After a restart, a carousel's controller must find shelf number one. A magnet on that shelf's end wall passes a sensor, and this part holds the sensor.

- Fixed side: the flat rear face of the right door jamb, 2 mm steel. Depths run backward from it.
- Magnet: passes vertically at a depth of 154.6 mm. Its face moves in a plane 18.5 mm outside the opening's edge.
- Sensor: M12 × 1 thread, 55 mm long, reads at up to 30 mm. It points at the shelf, and its cable leaves on the other side.
- From 4 to 8 mm outside the opening's edge, the jamb has a lining.
- The loop shakes a little as it starts and stops; the reading must not wander.

One is needed in each machine, 300 a year.

The sensor weighs about 30 g, so the bracket is sized for stiffness and thread, not for load. A flat bar on edge, standing straight back from the jamb, is the shortest way to the magnet's line.

It is 170 mm long, with the hole's centre 154.6 mm from the jamb and 9.4 mm of metal beyond the hole. Its height of 30 mm leaves 9 mm above and below the M12 hole, and gives the weld on the jamb a good length against up-and-down shake, the direction that would shift the reading.

The plate stands 30 mm outside the opening's edge, well behind the lining. With the sensor's tip 3 mm through, the magnet passes at 8.5 mm, far inside the range of 30, so no fine setting is needed.

The thickness of 6 mm holds six turns of the fine thread, and one nut locks it. S235, laser-cut, then drilled and tapped.

CAD program (build123d, mm):

```python
"""Home bracket, about the middle of its face toward the shelf.

x runs backward, with the jamb's rear face at x = -85; y runs up, and z away from the shelf.
"""

import math
from build123d import *

DEPTH = 1671
FRONT = -DEPTH / 2
LINK = 38.1
TEETH = 18
CARRIER_LINKS = 9
PITCH = CARRIER_LINKS * LINK
CHAIN_R = LINK / 2 / math.sin(math.pi / TEETH)
CARRIER_TOP = 88
CARRIER_FLOOR = -204
LEDGE_HOLES = (498, 25)
ARM_L = 365
PIVOT_Y = CHAIN_R + math.sqrt(ARM_L**2 - PITCH**2 / 4)
HOME_L = 170
HOME_H = 30
HOME_T = 6
LEDGE_ROWS_Z = (CARRIER_TOP + CARRIER_FLOOR) / 2
HOME_MAGNET = (-LEDGE_HOLES[0] / 2, LEDGE_ROWS_Z + 4 * LEDGE_HOLES[1])  # the magnet on the shelf's end wall: how far behind and above the shelf's pivot
HOME_Y = HOME_MAGNET[0] - PIVOT_Y - FRONT
w = HOME_L
h = HOME_H
t = HOME_T
holes = [(HOME_Y - HOME_L / 2, 0, 12)]
radius = 2

with BuildPart() as part:
    with BuildSketch():
        RectangleRounded(w, h, radius) if radius else Rectangle(w, h)
        for x, y, d in holes:
            with Locations((x, y)):
                Circle(d / 2, mode=Mode.SUBTRACT)
    extrude(amount=t)

result = part.part
```
